- Closes one winding slot of a 220 V motor, so that no wire can fall into the bore or touch the core.
- Slot, measured from the motor's axis: the tooth tips' inner faces lie at 17.8 mm, where the slot is 4.05 mm wide with a 1.8 mm mouth in the middle. Each side opens outward by 11.25°.
- A 0.25 mm insulating liner covers the sides from 18.05 mm outward.
- The core is 36 mm long; another insulator starts 2.8 mm beyond each end.
- The wire is 0.17 mm thick, and goes in together with this part.
- Winding heat: a cut-out opens at 120 °C. Varnish follows.
- Quantity: 480,000 a year.

A flat strip would cover the mouth but leave a path round its edges from wire to iron. I therefore make a U: its base lies under the tooth tips, and its legs run inside the liner. The legs reach 20.8 mm from the axis and lap the liner by about 2.8 mm, so any leakage has that far to creep.

The part is 41 mm long, 2.5 mm past the core at each end. That gives creepage there too, and stops short of the next insulator.

Polyester film, 0.25 mm thick, insulates well, stands the winding's heat and takes little room from the copper. Warm film is drawn over a rib of the U's inside shape and trimmed. The legs follow the slot's 11.25° slope, and the outer corners are rounded to 0.5 mm.

CAD program (build123d, mm):

```python
"""Slot wedge. A U that lies under the tips of the teeth, with its legs inside the liner's."""

import math
from build123d import *

def polar(radius, angle, about=(0, 0)):
    return (about[0] + radius * math.cos(math.radians(angle)), about[1] + radius * math.sin(math.radians(angle)))


SHEET = 0.5
SHEETS = 72
STACK = SHEET * SHEETS
STATOR_BORE = 34
SLOTS = 16
SLOT_PITCH = 360 / SLOTS
SLOT_CENTRE, SLOT_R = 23, 3  # the slot's round bottom; its sides leave parallel teeth
SLOT_TOP = 17.8
FILM = 0.25  # polyester, class B: liner and wedge alike
CUFF = 2.5  # liner and wedge beyond the core: the creepage path from wire to iron at the ends
WEDGE_H = 3  # its legs lap the liner's by 2.8: the creepage path along the slot


def lean(depth, draft):
    return depth * math.tan(math.radians(draft))


def pear(top, centre, radius, side, mouth=None):
    """A slot along +X: flat at top, round about centre, its sides opening by the angle side."""
    touch = polar(radius, 90 + side, (centre, 0))
    corner = (top, touch[1] - lean(touch[0] - top, side))
    neck = [(top, mouth / 2), (STATOR_BORE / 2 - 1, mouth / 2)] if mouth else []
    upper = [touch, corner, *neck]
    with BuildSketch() as slot:
        with BuildLine():
            Polyline(*upper, *[(x, -y) for x, y in reversed(upper)])
            ThreePointArc((touch[0], -touch[1]), (centre + radius, 0), touch)
        make_face()
    return slot.sketch


def lined(top, layers):
    """A slot from top outward, inside so many layers of film."""
    return pear(top, SLOT_CENTRE, SLOT_R - layers * FILM, SLOT_PITCH / 2)


def folded(top, layers, radius):
    """The same, with its two corners at the top folded to a radius."""
    room = lined(top, layers)
    with BuildSketch() as fold:
        add(room)
        fillet(fold.vertices().group_by(Axis.X)[0], radius)
    return fold.sketch


def slot_fill(clear=0):
    """What liner and wedge leave of a slot for the wire, which stays so much clear of the wedge's edges."""
    under_wedge, beyond_wedge = folded(SLOT_TOP + FILM, 2, FILM), lined(SLOT_TOP + WEDGE_H + clear, 1)
    with BuildSketch() as fill:
        add(under_wedge)
        add(beyond_wedge)
    return fill.sketch


outside, fill = folded(SLOT_TOP, 1, 2 * FILM), slot_fill()
with BuildPart() as wedge:
    with BuildSketch():
        add(outside)
        add(fill, mode=Mode.SUBTRACT)
    extrude(amount=STACK / 2 + CUFF, both=True)

result = wedge.part
```
